The crown joins a bicycle fork's two blades to its steerer. Datum: the steering axis, at the crown's top face.

- Steerer: 25 mm outside, its foot 16 mm below the datum.
- Blades: 22 x 1.5 mm steel tube, parallel to the axis, 51.5 mm to each side, tops 10 mm below.
- Bearing race: pressed on from above, bore 26.94 mm, seated on a 0.6 mm sheet cover that caps the crown.
- Mudguard: meets the axis 35.5 mm below; its M5 screw points up and 10.7° back.
- Two steel brake guides: joined to the crown 38.5 mm from the middle, 60 to 84 mm below the datum.

Front braking bends the fork with 240 N·m at the datum. It is used outdoors, and 30,000 are needed a year.

Three sockets, a race seat and a mudguard lug in one piece suit an investment casting in steel, with the seat and sockets machined afterwards.

The blades are plain tube, so the crown has to spread the bending into them. Its sleeves run 100 mm down. Fore and aft their wall thins from about 4.5 mm at the top to 2 mm at the mouth, which softens the step in stiffness but does not remove it: at the mouth, sleeve and blade together are still about three times as stiff as the blade alone. Their inner sides lie 38.5 mm from the middle, where the brake guides are welded.

The sockets have 0.1 mm of clearance for the braze, and a 4 mm hole above each blade vents it in the furnace. A 27 mm collar, 7 mm high, takes the race with 0.06 mm of interference. Its wall is under 1 mm, but the brazed steerer backs it.

Hollows from below leave a 5 mm roof and walls of 4 to 6 mm, which keeps the casting even. A lug under the middle carries the tapped hole for the mudguard.

The model, in FreeCAD:

```python
"""Crown."""

import math
import FreeCAD as App
import Part
from FreeCAD import Vector

RAKE = 70
CROWN_TOP, CROWN_DEEP, CROWN_LONG, CROWN_WAIST, SLEEVE_W, SLEEVE_DEEP, CROWN_EDGE = 407, 22, 32, 42, 26, 100, 6.5
COVER_DEEP = 15
COLLAR_D = 27
COLLAR_H = 7
CROWN_LUG = (15, 13)
BLADE_D = 22
BLADE_Y = 51.5
BLADE_TOP = 10
STEERER_D = 25
STEERER_IN = 16
CROWN_HALF = BLADE_Y + SLEEVE_W / 2 + 0.5
VENT = 4
FRONT_MUD_R = 378
MUD_RISE = math.sqrt(FRONT_MUD_R ** 2 - RAKE ** 2)  # from the axle's level, up the steering axis
MUD_SCREW = Vector(0, 0, MUD_RISE - CROWN_TOP)  # in the crown
MUD_AXIS = Vector(-RAKE, 0, MUD_RISE)
DOWN = Vector(0, 0, -1)


def rounded(long, wide, r, centre):
    x, y = long / 2 - r, wide / 2 - r
    arcs = [
        Part.makeCircle(r, centre + Vector(cx, cy, 0), Vector(0, 0, 1), 90 * i, 90 * i + 90)
        for i, (cx, cy) in enumerate([(x, y), (-x, y), (-x, -y), (x, -y)])
    ]
    edges = []
    for arc, following in zip(arcs, arcs[1:] + arcs[:1]):
        side = Part.makeLine(arc.valueAt(arc.LastParameter), following.valueAt(following.FirstParameter))
        edges += [arc, side]
    return Part.Wire(edges)


def upright(shape):
    return [e for e in shape.Edges if e.BoundBox.ZLength > 1]


half = [(CROWN_LONG / 2, -CROWN_HALF), (CROWN_WAIST / 2, 0), (CROWN_LONG / 2, CROWN_HALF)]
points = [Vector(x, y, 0) for x, y in half + [(-x, -y) for x, y in half]]
part = Part.Face(Part.makePolygon(points + points[:1])).extrude(DOWN * CROWN_DEEP)
part = part.makeFillet(60, [e for e in upright(part) if abs(e.CenterOfMass.x) > CROWN_WAIST / 2 - 0.1])
part = part.makeFillet(12, [e for e in upright(part) if abs(e.CenterOfMass.y) > CROWN_HALF - 0.1])
part = part.makeFillet(CROWN_EDGE, [e for e in part.Edges if e.CenterOfMass.z > -0.01])

for y in (-BLADE_Y, BLADE_Y):
    sleeve = Part.makeLoft(
        [
            rounded(CROWN_LONG - 1, SLEEVE_W, SLEEVE_W / 2 - 0.2, Vector(0, y, -CROWN_DEEP)),
            rounded(SLEEVE_W, SLEEVE_W, SLEEVE_W / 2 - 0.2, Vector(0, y, -SLEEVE_DEEP)),
        ],
        True,
        True,
    )
    socket = Part.makeCylinder((BLADE_D + 0.1) / 2, SLEEVE_DEEP, Vector(0, y, -BLADE_TOP), DOWN)
    part = part.fuse(sleeve).cut(socket)

# hollows between the sockets
for y in (-(BLADE_Y + 2) / 2, (BLADE_Y + 2) / 2):
    hollow = Part.Face(rounded(CROWN_LONG - 4, 18, 5, Vector(0, y, -5))).extrude(DOWN * CROWN_DEEP)
    part = part.cut(hollow)

# lug for the mudguard
lug = Part.Face(rounded(*CROWN_LUG, 4, Vector(-1, 0, -COVER_DEEP - 1))).extrude(DOWN * 25)
lug = lug.cut(Part.makeCylinder(30, 40, MUD_SCREW, MUD_AXIS * -1))
part = part.fuse(lug)

collar = Part.makeCylinder(COLLAR_D / 2, COLLAR_H)
steerer = Part.makeCylinder((STEERER_D + 0.1) / 2, COLLAR_H + STEERER_IN, Vector(0, 0, COLLAR_H), DOWN)
part = part.fuse(collar).cut(steerer)

# vents the blades in the furnace
for y in (-BLADE_Y, BLADE_Y):
    part = part.cut(Part.makeCylinder(VENT / 2, BLADE_TOP + 5, Vector(0, y, 1), DOWN))

part = part.cut(Part.makeCylinder(5 / 2, 12, MUD_SCREW, MUD_AXIS))
part = part.cut(Part.makeCylinder(4.2 / 2, 25, MUD_SCREW, MUD_AXIS))

result = part.removeSplitter()
Part.show(result)
```
